- Cools the mains-side power devices of a 1,050 W module, in a fan's air stream that runs along y.
- Datum: x from the devices' mounting face, y from the sink's front end, z up from the circuit board.
- Devices lie against x 0 with M3 screws at z 20: y 18 (18 W), 46 (20 W), 64.5 (6 W), 94 and 118 (7 W each), and a thermostat at y 79.5. With their pads they reach z 30.5.
- The board has M3 screw holes at x -10, y 6 and 124.
- Room: x -35 to 25, 140 long, z up to 64 under an earthed lid; treat the sink as live at 325 V. From y 119 on, a transformer takes the part of this room beyond x 19, up to z 28.5.
- Air at 40 °C; the thermostat trips at 100 °C.
- 4,500 a year.

The devices give off 18 + 20 + 6 + 2 x 7 = 58 W. Air flows along the row of devices, so the fins can run the same way, and that makes the part an extrusion: 6063-T6, sawn to 130, drilled and tapped.

A 6 mm web carries the devices and spreads their heat. Six fins stand out 20 behind it. Only the upper four go on to the device side; the lowest of them starts at z 31.6, above the pads. Fins are 2 thick with gaps of 6.4, about three times as deep as wide, which is easy on the die.

The fin faces add up to 10 x 2 x 20 x 130 = 0.052 m². A rise of 50 K, 10 below the trip, needs about 22 W/m²K, to be measured in the module.

The tapped holes pass through the web midway between two fins. A foot 5 thick takes the two screws from under the board.

CAD program (FreeCAD, mm):

```python
"""Mains sink."""

import FreeCAD as App
import Part
from FreeCAD import Vector

SINKS = ((33, 130), (181, 65))  # (front end, length): mains side, output side
WEB, FIN, FIN_T, FIN_PITCH, FINS, SINK_R = 6, 20, 2, 8.4, 6, 0.5
FOOT, FOOT_X, FOOT_END = (11, 5), -10, 6
DEVICE_Z = 20
THREE_LEADS, TWO_LEADS, BRIDGE_LEADS = (-5.45, 0, 5.45), (-5.45, 5.45), (-12.5, -2.5, 5, 12.5)
DEVICES = {"Bridge": ((51,), BRIDGE_LEADS), "Boost switch": ((79,), THREE_LEADS),
           "Boost diode": ((97.5,), TWO_LEADS), "Main switch": ((127, 151), THREE_LEADS),
           "Rectifier": ((190,), THREE_LEADS), "Output diode": ((208, 226), TWO_LEADS)}  # places along the sinks, leads
DEVICE_Y = [y for ys, _ in DEVICES.values() for y in ys]
THERMOSTATS = {"Mains thermostat": 112.5, "Output thermostat": 240.5}
TAPPED_Y = sorted([*DEVICE_Y, *THERMOSTATS.values()])


def heat_sink(start, length):
    first = DEVICE_Z - FIN_PITCH / 2
    top = first + (FINS - 1) * FIN_PITCH + FIN_T / 2
    web = Part.makeBox(WEB, length, top - FOOT[1] + 2, Vector(-WEB, 0, FOOT[1] - 2))
    foot = Part.makeBox(FOOT[0], length, FOOT[1], Vector(-WEB / 2 - FOOT[0], 0, 0))
    fins = []
    for k in range(FINS):  # the two lowest leave room for the devices
        fins.append(Part.makeBox(FIN + WEB + (FIN if k > 1 else 0), length, FIN_T,
                                 Vector(-WEB - FIN, 0, first + k * FIN_PITCH - FIN_T / 2)))
    sink = web.multiFuse([foot, *fins]).removeSplitter()
    sink = sink.makeFillet(SINK_R, [e for e in sink.Edges if e.BoundBox.YLength > length / 2])

    device_holes = [
        Part.makeCylinder(3 / 2, WEB, Vector(-WEB, y - start, DEVICE_Z), Vector(1, 0, 0))
        for y in TAPPED_Y if start < y < start + length
    ]
    foot_holes = [
        Part.makeCylinder(3 / 2, FOOT[1], Vector(FOOT_X, y, 0))
        for y in (FOOT_END, length - FOOT_END)
    ]
    return sink.cut(device_holes + foot_holes)


result = heat_sink(*SINKS[0])
Part.show(result)
```
